Measured from the cover's centre on a steel connector plate:
- Keep dust and fingers off a small battery board in a robot's base, and come off easily for a new cell.
- Board: 100 x 70 mm, its centre 10 mm up, its top 9.6 mm off the plate. Leave 22 mm free above it for cell and plug.
- A lead passes through the plate in a 10 mm grommet, 34 mm left and 39 mm down; it must lie inside.
- Plate: M4 threads at 60.5 mm left and right, 30 mm up and down. A gasket, 1.2 mm when squeezed, lies between.
- Neighbours begin 72 mm to the left, 71 mm to the right and 66 mm below.
- No load but the gasket's; indoor temperatures.
- Quantity: 200 a year.

At 200 a year a moulding tool wouldn't earn its cost, so this is printed in PA12 powder. That needs no draft and no supports inside the box.

The room is 108 x 100 mm, which takes in both the board and the grommet below it. It is 32 mm deep; with the gasket the roof stands 33.2 mm off the plate, 23.6 mm above the board. Walls and roof are 2.5 mm, and the roof's outer edge is rounded by the same amount.

A flat rim, 11 mm wide and 3 mm thick, presses the gasket all round. Its width follows from the screws: an M4 head is 7 mm across, and at 60.5 mm it just clears the wall, which ends at 56.5. Over the rim the cover measures 130 x 122 mm, inside the room on every side.

The part in CadQuery (millimetres):

```python
"""Battery cover. z starts at the rim's face on the gasket, 1.2 mm off the plate; x points right and y up."""

import cadquery as cq

CLEAR = {3: 3.4, 4: 4.5, 5: 5.5, 6: 6.6, 8: 9, 10: 11, 12: 13.5, 16: 17.5, 20: 22}


def four(a, b):
    return [(a, b), (-a, b), (-a, -b), (a, -b)]


CAP_ROOM = (108, 100)
CAP_H = 32
CAP_WALL = 2.5
CAP_RIM = 11
CAP_RIM_T = 3
CAP_SPOTS = four(CAP_ROOM[0] / 2 + 6.5, 30)


def oblong(length, width, radius, height):
    return (
        cq.Workplane("XY")
        .box(length, width, height, centered=(True, True, False))
        .edges("|Z")
        .fillet(radius)
    )


CAP_OUTSIDE = [size + 2 * CAP_RIM for size in CAP_ROOM]
CAP_SCREWS = cq.Workplane("XY").pushPoints(CAP_SPOTS).circle(CLEAR[4] / 2).extrude(CAP_RIM_T)

length, width = CAP_ROOM
cover = (
    oblong(length + 2 * CAP_WALL, width + 2 * CAP_WALL, 3 + CAP_WALL, CAP_H + CAP_WALL)
    .faces(">Z")
    .edges()
    .fillet(CAP_WALL)
    .union(oblong(*CAP_OUTSIDE, 8, CAP_RIM_T))
    .cut(oblong(length, width, 3, CAP_H))
    .cut(CAP_SCREWS)
)

result = cover
```
